- Seals a small hatch through which a backup battery is changed, on the connector plate of a welding robot.
- Datum: centre of the hatch.
- Plate: steel, 6 mm thick, flat and painted, with an opening of 68 × 26 mm, corner radius 4.
- Hatch: flat steel, 2 mm thick, 96 × 38 mm, corner radius 4.
- Two M4 × 8 screws at 41 mm left and right of centre go into threads through the plate.
- Environment: grinding dust, oil mist, splashed cooling water without pressure.
- It is opened every few years and should be fit for use again.
- It should not show past the hatch's edge.
- Yearly need: 600.

Oil mist points to NBR. A flat frame can be laser cut from 1 mm sheet without a tool.

Two screws have to press the whole frame, and both sit at the ends. A thin, flat gasket suits that if the hatch is stiff: it needs only 0.2 mm of squeeze, down to 0.8 mm.

The outside is 95 × 37 mm, half a millimetre inside the hatch all round, so no rubber shows. The inside follows the 68 × 26 mm opening. That leaves 13.5 mm at the ends, where the 4.5 mm screw holes go, and 5.5 mm along the sides. The middle of the long sides is pressed least, so that is where to look first if water gets in.

Under the 2 mm hatch that middle is hardly pressed at all, and the gasket can't be relied on to keep splashes out. Squeezed by a fifth, solid NBR pushes back with about 1 MPa, which is 11 N per mm of length on the two sides together. Between screws 82 mm apart this would bow the hatch by 5 × 11 × 82⁴ / (384 × 210,000 × 25.3) = 1.2 mm, six times the squeeze. The hatch's designer is therefore asked for 5 mm steel in place of 2 mm, which bows by only 0.08 mm, and for M4 × 10 screws, which have 10 − 5 − 0.8 = 4.2 mm of thread in the plate; M4 × 8 would have only 2.2 mm. The gasket relies on both, and its own shape suits the thicker hatch too.

CAD program (CadQuery, mm):

```python
"""Hatch gasket."""

import cadquery as cq

CLEAR = {3: 3.4, 4: 4.5, 5: 5.5, 6: 6.6, 8: 9, 10: 11, 12: 13.5, 16: 18}

GASKET_T = 1
# length, width, corner radius
HATCH, HATCH_MOUTH = (96, 38, 4), (68, 26, 4)
HATCH_SCREWS = [(41, 0), (-41, 0)]


def outline(length, width, r, by=0):
    """A gasket-thick plate with round corners, its outline grown by the given amount."""
    return (
        cq.Workplane("XY")
        .rect(length + 2 * by, width + 2 * by)
        .extrude(GASKET_T)
        .edges("|Z")
        .fillet(r + by)
    )


m = 4

result = (
    outline(*HATCH, by=-0.5)
    .cut(outline(*HATCH_MOUTH))
    .faces(">Z")
    .workplane(origin=(0, 0, 0))
    .pushPoints(HATCH_SCREWS)
    .hole(CLEAR[m])
)
```
